- Holds a propeller motor under a pool robot's hull. The stator must stay dry for life; the rotor may run in water.
- Datum: shaft axis; z forward from the rear face, y up.
- Stator: 29 mm outside, 16.4 bore, z = 6 to 22, end turns to 25.5. Rotor: 12.5 mm, z = 5.5 to 22.5. Shaft ends at z = 29.5.
- Front bush: 8 mm, 5 long, flange seated at z = 25, with a flat 4.6 from the axis; it must not turn.
- Hull seat at y = 34.5: screws (2.9 mm) at x = ±21, z = 16; locating holes 3.2 mm, 3 deep, at x = ±21, z = 27; 4 mm lead upward at x = 0, z = 23, into a duct that floods.
- Rear: retainer screws at x = 0, y = ±20; guard screws at x = ±29, y = 28, all 2.9 mm.
- A bonded nose closes the front at z = 34.
- Torque 12 mN m, peak 30; thrust 1.6 N.
- 40,000 a year, always submerged.

A seal on a turning shaft would wear, so I keep stator and rotor apart with a fixed wall. A blind can, open only to the rear, holds the wet rotor. Around it lies the stator's ring-shaped room, open to the front for potting.

The can's wall is 1 mm and fits the 16.4 mm bore with 0.1 mm to spare. It must be plastic, since a metal one would lose power to eddy currents. PBT-GF30 takes up little water, so the thin wall and the bush's seat keep their size.

The can's bore tapers from 7.1 to 6.85 mm radius for draft and leaves the rotor at least 0.6 mm. The bush is pressed into 7.92 mm, and a small key meets its flat. Behind it 1.6 mm of plastic closes the can.

The barrel's wall is 2 mm. An 11 mm wide column carries the lead up to the foot, where two 3 mm pegs aim the pod. Four ribs stop the stator at z = 6.

The lead's hole in the foot is 3.7 mm wide and grips the 4 mm lead all round, since water stands above it. A 6 mm hole would leave a 1 mm gap: with the front up for potting, resin would run out there at z = 20 and leave the end turns bare. The lead is pulled in from outside by its cores, before they are soldered to the stator, and its slack is drawn back as the stator goes in.

Polyurethane resin then fills the room to z = 27, over the hole and the end turns. The grip only holds the resin until it sets; what keeps the water out is the resin's bond to the lead and to the plastic round the hole. So I ask for a lead with a polyether polyurethane jacket, since the polyester kind breaks down in water, and have it roughened and wiped clean below the foot, and the column wiped clean inside.

The model, in build123d:

```python
"""Pod housing."""

from functools import cache
from math import radians, sqrt, tan
from build123d import *

THIN = 2.0
DRAFT = 1.0
PILOT, CLEAR, BOSS = 2.3, 3.3, 6.5  # for 2.9 mm thread-forming screws
COUNTER = 68
POD_Z = 33.5
POD_R, POD_LONG, POD_FOOT = 17.2, 34, COUNTER - POD_Z
POD_SCREW, POD_CABLE, EAR_Y, GUARD_SCREW = (21, 16), 23, 20, (29, 28)
POD_PEG = (21, 27)
POD_PEG_SIZE = (3, 2.5)
STATOR = (29, 16.4, 6, 22)
CAN_R = STATOR[1] / 2 - 1.1
BUSH_D = 8
BUSH_Z = (3, 25)
BUSH_FLAT = 4.6


def both(places):
    """Port places, and their twins to starboard."""
    return [(side * x, *rest) for side in (1, -1) for x, *rest in places]


def pair(shape):
    return [shape, shape.mirror(Plane.YZ)]


def lean(height, draft=DRAFT):
    return abs(height) * tan(radians(draft))


def rectangle(x0, x1, y0, y1, radius=0):
    return [(x0, y0, radius), (x1, y0, radius), (x1, y1, radius), (x0, y1, radius)]


def outline(corners, z=0, grow=0):
    """A closed wire at height z through corners (x, y, radius), moved outward by grow."""
    points = [Vector(c[0], c[1], z) for c in corners]
    hand = 1 if sum(a.cross(b).Z for a, b in zip(points, points[1:] + points[:1])) > 0 else -1
    runs = []
    for k, point in enumerate(points):
        come, go = (point - points[k - 1]).normalized(), (points[(k + 1) % len(points)] - point).normalized()
        mitre = (come + go).cross(Vector(0, 0, hand)) / (1 + come.dot(go))
        point, convex = point + mitre * grow, 1 if come.cross(go).Z * hand > 0 else -1
        if len(corners[k]) < 3 or not corners[k][2]:
            runs.append([point])
            continue
        radius = corners[k][2] + convex * grow
        reach = radius * sqrt(mitre.length**2 - 1)
        runs.append([point - come * reach, point - mitre.normalized() * (convex * radius * (mitre.length - 1)), point + go * reach])
    edges = []
    for run, after in zip(runs, runs[1:] + runs[:1]):
        edges += [Edge.make_three_point_arc(*run)] if len(run) == 3 else []
        edges.append(Edge.make_line(run[-1], after[0]))
    return Wire(edges)


def drafted(corners, z0, z1, draft=DRAFT, grow=0, on=Plane.XY):
    """The outline drawn from z0 to z1 along the plane's normal, narrowing by the draft."""
    if not draft:
        return Solid.extrude(Face(on * outline(corners, z0, grow)), on.z_dir * (z1 - z0))
    return Solid.make_loft([on * outline(corners, z0, grow), on * outline(corners, z1, grow - lean(z1 - z0, draft))], ruled=True)


def across(profile, x0, x1):
    """A (y, z, radius) profile drawn straight along x."""
    return drafted(profile, x0, x1, 0, on=Plane.YZ)


def turned(profile, at=(0, 0, 0), axis=(0, 0, 1)):
    """An (r, z) profile revolved about the axis."""
    solid = Solid.revolve(Face(Plane.XZ * outline(profile)), 360, Axis.Z)
    return solid.moved(Plane(at, z_dir=axis).location)


def peg(d, z0, z1, at=(0, 0), draft=0):
    """A round peg or hole along z, d across at z0 and narrowing toward z1."""
    return turned([(0, z0), (d / 2, z0), (d / 2 - lean(z1 - z0, draft), z1), (0, z1)], (*at[:2], 0))


def boss(at, face, root):
    return peg(BOSS, face, root, at, -DRAFT)


def pilot(at, face, depth):
    """A pilot hole with its lead-in; a negative depth runs down."""
    way, r = 1 if depth > 0 else -1, PILOT / 2
    return turned([(0, -way), (r + 0.4, -way), (r + 0.4, 0), (r + 0.05, 0.6 * way), (r + 0.05 - lean(depth, 0.6), depth), (0, depth)], (*at[:2], face))


def pod_holes():
    """The holes up through the pod's foot, for two screws and the lead."""
    spots = [(-POD_SCREW[0], POD_SCREW[1], CLEAR + 0.2), (POD_SCREW[0], POD_SCREW[1], CLEAR + 0.2), (0, POD_CABLE, 3.7)]  # the last grips the 4 mm lead, and so holds the potting resin in
    return [turned([(0, 0), (d / 2, 0), (d / 2, 5), (0, 5)], (x, POD_FOOT - 4, z), (0, 1, 0)) for x, z, d in spots]


def pod_pegs():
    r, long = POD_PEG_SIZE[0] / 2, POD_PEG_SIZE[1]
    return [turned([(0, -1), (r, -1), (r, 0), (r - 0.03, long - 0.8), (r - 0.5, long), (0, long)], (x, POD_FOOT, z), (0, 1, 0)) for x, z in both([POD_PEG])]


def pod_ears():
    return [(0, EAR_Y), (0, -EAR_Y)]


@cache
def make_pod_housing():
    end, can, (gx, gy) = POD_LONG, CAN_R, GUARD_SCREW
    with BuildPart() as housing:
        add(peg(2 * POD_R, end, 0, draft=DRAFT))
        add([drafted(rectangle(-5.5, 5.5, 12, POD_FOOT - 1), end, 12), drafted(rectangle(-1.5, 1.5, 12, POD_FOOT - 1), 13, 1), boss((0, EAR_Y), 0, 13)])
        add(across([(POD_FOOT, 0), (POD_FOOT, end), (POD_FOOT - 3, end), (POD_FOOT - 2.4, 0)], -gx - 3, gx + 3))
        add(pod_pegs())
        add([drafted(rectangle(-3.6, 3.6, -EAR_Y - 3.6, -12, 3.4), end, 0, 0.6), *pair(drafted([(gx - 3.6, gy - 3.6, 3.4), (gx + 3.6, gy - 3.6, 3.4), (gx + 3.6, POD_FOOT - 1), (gx - 3.6, POD_FOOT - 1)], end, 0, 0.6))])
        # The stator's dry room in front, and the rotor's wet can behind
        add(turned([(can + 1, 2), (STATOR[0] / 2 + 0.1, 2), (POD_R - THIN, end + 1), (0, end + 1), (0, BUSH_Z[1] + 7.6), (5.6, BUSH_Z[1] + 7.6), (5.7, BUSH_Z[1] + 1.5), (can + 0.75, BUSH_Z[1] + 1.5)]), mode=Mode.SUBTRACT)
        add(turned([(0, -1), (can, -1), (can, 0), (can - 0.25, BUSH_Z[1]), (BUSH_D / 2 - 0.04, BUSH_Z[1]), (BUSH_D / 2 - 0.04, BUSH_Z[1] + 6), (0, BUSH_Z[1] + 6)]), mode=Mode.SUBTRACT)
        add([drafted(rectangle(-3.5, 3.5, 10, POD_FOOT - 2.6), end + 1, 14), *pod_holes()], mode=Mode.SUBTRACT)
        with PolarLocations(0, 4, 45):
            add(drafted(rectangle(11.5, 15.5, -0.7, 0.7), 1, STATOR[2]))  # the stator's stops
        add(drafted(rectangle(BUSH_FLAT + 0.15, can + 0.2, -2.2, 2.2), BUSH_Z[1] + 0.1, BUSH_Z[1] - 0.9, 2))
        add([pilot(at, 0, 10) for at in pod_ears() + both([GUARD_SCREW])] + [peg(3.8, end + 1, 12, at, 0.6) for at in pod_ears()[1:] + both([GUARD_SCREW])], mode=Mode.SUBTRACT)
    return housing.part


result = make_pod_housing()
```
